A robotic pool cleaner weighs almost nothing under water and needs about 160 g more, as low as possible, to sink wheels first. The place is the floor of its sealed box, under the battery. Ribs there leave 79.2 × 67.2 mm. The battery, 0.58 kg, stands on top with a foam pad between, so every millimetre of height lifts it and undoes part of the gain. The box is dry apart from some condensation. One per robot, 20,000 a year.

The mass should cover the whole floor and stay thin. Steel does that cheaply: 78.6 × 65 × 4 mm is 20.4 cm³, or 160 g. Lead would be about 1.2 mm thinner, but I do not want it in a household product for so small a gain.

The plate is blanked from 4 mm strip in one stroke, then tumbled to take off the burr and zinc plated against condensation. It has 0.3 mm of room at each end and 1.1 mm at each side, so it drops in between the ribs and cannot shift far. The corners have a radius of 4 mm. There are no holes: it is stuck to the floor, and the battery holds it down.

The model, in CadQuery:

```python
"""Ballast."""

import cadquery as cq

CELL_D = 18.5
CELL_COLUMNS = 4
PROTECTION_T = 5
PACK_L = CELL_COLUMNS * CELL_D + PROTECTION_T
BALLAST_L, BALLAST_W, BALLAST_T = PACK_L - 0.4, 65, 4  # steel plate under the pack: with the floats it rights the robot and leaves it 3 N heavy in water


def make_ballast():
    return (
        cq.Workplane("XY")
        .box(BALLAST_L, BALLAST_W, BALLAST_T, centered=(True, True, False))
        .edges("|Z")
        .fillet(BALLAST_T)
    )


result = make_ballast()
```
